A slim robot joint needs a closed underside that also steadies its centre tube and cools its drive board. Heights count from the underside. A sleeve, 80 mm outside and 70 mm inside, ends at 5 mm with four M2 threads, evenly spaced on a 74 mm circle, the nearest two 45° either side of the power socket. A 15 x 21 x 4 ball bearing sits at 1.5 mm on the tube, which carries a 10 mm harness; above it a 29 mm disc on a hub may turn between 6.1 and 9.9 mm. The board's underside is at 10.4 mm, with hot transistors over one half, 31 to 49 mm in diameter. At the middle of the other half, a power socket of 10.2 x 5.2 mm lies 26.5 mm from the axis, and two bus sockets of 8.25 x 4.25 mm at 18.5 and 26.5 mm, 68° clockwise from it as seen from above; all are plugged from below. Yearly need is 1,500, a third of them distinguishable at a glance.

The heat path shapes this part. It is turned from 6061, then milled, so a solid pedestal can rise from the floor under the transistors. The pedestal ends at 8.1 mm, leaving 2.3 mm to the board for a 3 mm soft pad, which is squeezed by about a quarter. Its 31 mm bore clears the turning disc by 1 mm.

Elsewhere the inside is pocketed to a 2.5 mm floor, with a hub left round the bearing. The bearing seat is 20.99 mm for a light press; a relief below it keeps the inner ring free. A 16 mm hole lets the harness out.

Two windows, 13 x 8 mm and 11.5 x 16 mm, admit the plugs; one serves both bus sockets. The 69.88 mm spigot centres the cover in the sleeve, and four counterbores sink the M2 heads. Anodising gives the colour: black, or yellow for every third cover.

The model, in build123d:

```python
"""Base cover."""

import math
from typing import NamedTuple
from build123d import *

class Holes(NamedTuple):
    """Like holes that start on the face at height z and run down (way -1) or up (way 1)."""
    at: list
    z: float
    way: int
    d: float
    depth: float
    kind: str = "plain"  # plain, tapped or reamed
    through: bool = True
    sink: tuple = ()  # counterbore: diameter, depth
    fit: str = "H7"  # of a reamed hole


def polar(r, angle):
    return r * math.cos(math.radians(angle)), r * math.sin(math.radians(angle))


def spaced(count, first=0):
    return [first + k * 360 / count for k in range(count)]


def circle_of(r, angles):
    return [polar(r, a) for a in angles]


GRIP = 0.005
SLIP = 0.06  # a side, off the spigots that enter the sleeve
PITCH = {2: 0.4, 3: 0.5, 4: 0.7}
CLEAR = {2: 2.4, 3: 3.4, 4: 4.5}
SINK = {2: (4.3, 2.3), 3: (6, 3.2)}
TAP_RUN_OUT = 2.5  # pitches drilled past a blind thread
BODY_R = 40
BASE_TOP = 5
TUBE_R = 7.5
STEADY_R, STEADY_Z, STEADY_H = 10.5, 1.5, 4  # 6702 in the base
RIM_R = 35
BASE_FLOOR, PEDESTAL_TOP, BASE_POCKET_R = 2.5, 8.1, 32  # inside of the base cover
PEDESTAL_HUB_R = 13
PEDESTAL_BORE_R = 15.5
PEDESTAL_R = 24.5
POCKET_CORNER = 3.5


class Socket(NamedTuple):
    """A board connector: its place, and its body along the rim, across it and high."""
    r: float
    angle: float
    size: tuple
    plug: float = 0  # how far the plug stands out of it


POWER_SOCKET = Socket(26.5, 90, (10.2, 5.2, 10))  # XT30
BUS_SOCKETS = [Socket(r, 22, (8.25, 4.25, 4.2)) for r in (18.5, 26.5)]  # JST GH, 4 ways
WINDOWS = [(POWER_SOCKET.r, POWER_SOCKET.angle, 13, 8), (22.5, BUS_SOCKETS[0].angle, 11.5, 16)]  # place, along the rim, across it
WINDOW_CORNER = 2
BASE_COVER = [
    (TUBE_R + 0.5, 0, 0.4), (BODY_R, 0, 0.6), (BODY_R, BASE_TOP, 0.3), (RIM_R - SLIP, BASE_TOP), (RIM_R - SLIP, PEDESTAL_TOP, 0.5),
    (PEDESTAL_BORE_R, PEDESTAL_TOP, 0.3), (PEDESTAL_BORE_R, STEADY_Z + STEADY_H - 0.3), (STEADY_R - GRIP, STEADY_Z + STEADY_H - 0.3, 0.4),
    (STEADY_R - GRIP, STEADY_Z), (9.5, STEADY_Z), (9.5, STEADY_Z - 0.4), (TUBE_R + 0.5, STEADY_Z - 0.4)]
BASE_SCREWS = circle_of(37, spaced(4, 45))
BASE_HOLES = [Holes(BASE_SCREWS, 0, 1, CLEAR[2], BASE_TOP, sink=SINK[2])]


def corners(outline):
    """The outline's points, with each chamfer laid in."""
    points = []
    for k, (r, z, *chamfer_size) in enumerate(outline):
        if not chamfer_size:
            points.append((r, z))
            continue
        for r1, z1, *_ in (outline[k - 1], outline[(k + 1) % len(outline)]):
            share = chamfer_size[0] / math.hypot(r1 - r, z1 - z)
            points.append((r + (r1 - r) * share, z + (z1 - z) * share))
    return points


def half_section(outline):
    with BuildSketch(Plane.XZ) as sketch:
        with BuildLine():
            Polyline(*corners(outline), close=True)
        make_face()
    return sketch.sketch


def drill(*groups):
    for g in groups:
        steps = [(g.d, g.depth)] + ([g.sink] if g.sink else [])
        if not g.through and g.kind == "tapped":
            steps.append((g.d - PITCH[g.d], g.depth + TAP_RUN_OUT * PITCH[g.d]))
        if not g.through and g.kind == "reamed":
            steps.append((round(g.d) - 0.2, g.depth + 0.6))
        for d, depth in steps:
            with Locations(*[(x, y, g.z + g.way * depth / 2) for x, y in g.at]):
                Cylinder(d / 2, depth, mode=Mode.SUBTRACT)


def window(r, angle, along, across, corner, z):
    with BuildSketch(Plane.XY.offset(z)) as sketch:
        with Locations(polar(r, angle)):
            RectangleRounded(across, along, corner, rotation=angle)
    return sketch.sketch


def board_pocket(r, pedestal_r, z):
    """Room under a drive board; the hub and the heat pedestal under the transistors stay."""
    with BuildSketch(Plane.XY.offset(z)) as sketch:
        Circle(pedestal_r)
        Rectangle(2 * r, r, align=(Align.CENTER, Align.MAX), mode=Mode.INTERSECT)
        Circle(PEDESTAL_HUB_R)
        fillet([v for v in sketch.vertices() if abs(v.Y) < 1e-6], POCKET_CORNER)
        pedestal = sketch.sketch_local
        Circle(r)
        add(pedestal, mode=Mode.SUBTRACT)
    return sketch.sketch


def base_windows():
    return [window(*w, WINDOW_CORNER, 0) for w in WINDOWS]


with BuildPart() as part:
    revolve(half_section(BASE_COVER), Axis.Z)
    extrude(board_pocket(BASE_POCKET_R, PEDESTAL_R, BASE_FLOOR), PEDESTAL_TOP - BASE_FLOOR, mode=Mode.SUBTRACT)
    for opening in base_windows():
        extrude(opening, BASE_FLOOR, mode=Mode.SUBTRACT)
    drill(*BASE_HOLES)

result = part.part
```
